- It closes the service window in the back of a steel column and carries the machine's emergency stop button.
- Datum: the window's centre, seen from outside.
- The window is 260 mm wide and 284 mm high. Four M5 threads surround it, 284 mm apart across and 252 mm apart in height.
- The button has an M22 thread and a panel nut 27 mm across flats. It sits 95 mm left of the datum and 99 mm above it.
- A hard slap of 200 N must not push the panel in by more than 3 mm.
- The column's back is flat over a width of 360 mm and ends 189 mm above the datum.
- Welding dust and spatter outside; live copper inside. Removed for brush checks.
- 300 a year.

The slap fixes the thickness. Taken as a plate resting on the window's edges and struck in the middle, 1.9 mm steel gives way by about 1.3 mm under 200 N. The button sits nearer a corner, where the sheet is stiffer.

The panel is a flat laser-cut blank of S235, 304 x 320 mm with 5 mm corners. It overlaps the window by 22 mm at the sides and 18 mm above and below, enough to keep spatter out without folded edges.

Four 5.8 mm holes let the M5 screws find threads that lie on a welded column. The button's hole is 22.6 mm, and its nut clears the window's edge by about 19 mm.

Yellow powder coat protects the sheet and gives the red button the background that the stop standard asks for.

The part in FreeCAD (millimetres):

```python
"""Tail cover.

The origin lies 34 mm above the window's centre, on the face that meets the column. Seen from outside, x is to the right and y up; z points outward.
"""

import FreeCAD as App
import Part
from FreeCAD import Vector


def corners(across, along, z, centre=(0, 0)):
    """The four corners of a rectangular hole pattern."""
    return [Vector(centre[0] + sx * across / 2, centre[1] + sy * along / 2, z) for sx, sy in ((-1, -1), (1, -1), (1, 1), (-1, 1))]


COVER_T = 1.9
COVER_W, COVER_H, COVER_Y, COVER_R = 304, 320, -34, 5
COVER_SPOTS = corners(284, 252, 0, (0, COVER_Y))
PANEL_HOLE = 5.8
STOP_THREAD = 22
SOCKET_PLAY = 0.6
STOP_AT = Vector(-95, 65, 0)


def panel(width, height, middle, thickness, screws, openings):
    """A sheet that is screwed over a window; openings are (place, thread) of what is mounted in it."""
    sheet = Part.makeBox(width, height, thickness, Vector(-width / 2, middle - height / 2, 0))
    upright = [e for e in sheet.Edges if e.BoundBox.ZLength > thickness / 2]
    sheet = sheet.makeFillet(COVER_R, upright)

    below = Vector(0, 0, -1)
    holes = [Part.makeCylinder(PANEL_HOLE / 2, thickness + 2, spot + below) for spot in screws]
    for place, thread in openings:
        holes.append(Part.makeCylinder((thread + SOCKET_PLAY) / 2, thickness + 2, place + below))
    return sheet.cut(holes)


result = panel(COVER_W, COVER_H, COVER_Y, COVER_T, COVER_SPOTS, [(STOP_AT, STOP_THREAD)])
Part.show(result)
```
